- This tube joins the hinge of a drone's left arm to its motor pod. The hinge is rolled by 6° so that the folded arm misses a boom, yet the rotor must stand upright in flight.
- Measured from the hinge end: a 35.1 mm sleeve covers the first 40 mm, and two M4 screw tips enter from opposite sides at 25 mm.
- The pod's collar, also 35.1 mm, covers 250 to 288 mm, where the tube ends. One M4 screw tip enters at 264 mm.
- Seen from the hinge towards the rotor, with the hinge's screws held level, that screw comes from the left, 6° below their line.
- Rotor axis at 330 mm; up to 120 N upwards.
- Leads run inside. People lift the arm by hand.
- Wet, chemical mist. 200 a year.

Every gram here is lifted by hand and loads the latch, so I want the thinnest wall that carries the gust. At the sleeve's edge the moment is 120 N x 290 mm = 34.8 N m. A 34.925 mm tube with a 0.9 mm wall has 798 mm³, which gives 44 MPa, comfortable for 6061-T6 under vibration. A 1.2 mm wall would add 24 g, a third of the tube's 75 g.

It is sawn to 288 mm and drilled in an indexing jig, deburred, then anodised. A burr inside would cut into the leads, and one outside would catch in the sleeve and the collar, which are only 0.175 mm wider than the tube. So both ends and all three holes are deburred, inside and out, before anodising, which then coats the fresh edges too. The holes lie within 25 mm of an end, where a hand scraper reaches their inner edges. The jig matters more than the saw: the single hole at 264 mm sits 6 degrees off the line of the two at 25 mm, and that angle stands the rotor upright. The holes are 4.1 mm, close on the screw tips, so that little of the angle is lost in play. The pod's hole goes through one wall only.

CAD program (FreeCAD, mm):

```python
"""Left outer tube. Its ends and holes are deburred, inside and out, before anodising."""

import math
import FreeCAD as App
import Part
from FreeCAD import Vector

ARM_D = 34.925
LIGHT_WALL = 0.9
KEY_HOLE = 4.1
ROTOR_R = 700
FOLD_R = 365
FOLD_ROLLS = (-6, 0, 0, 6, 0, 0)  # the side arms' folds are set askew by their tubes' key holes, so that their pods swing down in front of the boom
SLEEVE_LIP = 5
SLEEVE_SCREW_X = 30
POD_SEAT = 42
POD_KEY_X = -66
OUTER_L = ROTOR_R - POD_SEAT - FOLD_R - SLEEVE_LIP


def polar(r, degrees):
    return r * math.cos(math.radians(degrees)), r * math.sin(math.radians(degrees))


def outer_holes(roll):
    """For the two screws in the hinge's sleeve, and for the screw that keys the pod upright."""
    return [(SLEEVE_SCREW_X - SLEEVE_LIP, Vector(1, 0, 0), KEY_HOLE, 2), (OUTER_L + POD_SEAT + POD_KEY_X, Vector(*polar(1, 180 - roll), 0), KEY_HOLE, 1)]


d = ARM_D
wall = LIGHT_WALL
length = OUTER_L
holes = outer_holes(FOLD_ROLLS[3])

tube = Part.makeCylinder(d / 2, length).cut(Part.makeCylinder(d / 2 - wall, length))
for z, way, size, walls in holes:
    # from well outside the tube, to its axis for one wall or out the far side for two
    tube = tube.cut(Part.makeCylinder(size / 2, d * walls, Vector(0, 0, z) - way * d, way))

result = tube
Part.show(result)
```
